This piece closes the underside of a flameproof steel hull for an outdoor tracked machine, and must hold a water test of 12 bar from inside; 60 are needed a year. Measured from the nose wall's inner face on the hull's centre line, the space is 765 mm long to the rear wall and 224 mm to each side wall, and the side walls' lower edges run level for 587 mm, climb 60 mm at 45 degrees and run level to the rear. Bulkheads, frames and, on the raised rear part, five lengthwise rails welded on top leave free fields of at most 142 × 146, 109 × 211 and 102 × 448 mm, and two round bosses of 32 mm diameter pass through, 57 mm from the nose and 180 mm to either side.

Pressure on the free fields sets the thickness. Taking the 142 mm field as a clamped square, 5 mm plate sees 0.308 × 1.2 × 142² / 5² = 298 MPa, under the 355 MPa yield of S355. The long 102 mm field comes to about 250 MPa.

I make the floor from one laser-cut blank with two 45 degree bends. Three separate plates would put two more welds across the hull, just where the step already turns the load. The bends have an inside radius of 8 mm, 1.6 times the thickness.

The plate is 448 mm wide and 765 mm long, so it fills the space between the walls and its edges lie in the weld seams. They stay square for that reason. The two boss holes are 32.3 mm, which lets the bosses drop in before welding.

The model, in build123d:

```python
"""Floor. x runs to the rear from a zero 297 mm behind the nose wall's inner face; y = 0 is the hull's centre line, and z = 0 the underside of the lower level."""

import math
from build123d import *

WELD_PLAY = 0.3
HULL_HALF = 230
SIDE_T = 6
WALL_T = 5
ENTRY_T = 8  # thickness of the rear wall
INSIDE_HALF = HULL_HALF - SIDE_T
NOSE_X = -302
TAIL_X = 476
BELLY_Z, TAIL_Z, STEP_X, BEND_R = 100, 160, 290, 8
ENTRY_BOSS_D = 32
BREATHERS = [(-240, y) for y in (-180, 180)]  # centres of the two boss holes

rise, mitre = TAIL_Z - BELLY_Z, WALL_T * math.tan(math.radians(22.5))
under = [(NOSE_X + WALL_T, 0), (STEP_X, 0), (STEP_X + rise, rise), (TAIL_X - ENTRY_T, rise)]
over = [(x - mitre * (k in (1, 2)), z + WALL_T) for k, (x, z) in enumerate(under)]
with BuildPart() as floor:
    with BuildSketch(Plane.XZ) as profile:
        Polygon(*under, *over[::-1], align=None)
        for corner, r in ((under[1], BEND_R + WALL_T), (over[1], BEND_R), (under[2], BEND_R), (over[2], BEND_R + WALL_T)):
            fillet(profile.vertices().sort_by_distance((*corner, 0))[0], r)
    extrude(amount=INSIDE_HALF, both=True)
    with Locations(*BREATHERS):
        Hole((ENTRY_BOSS_D + WELD_PLAY) / 2)

result = floor.part
```
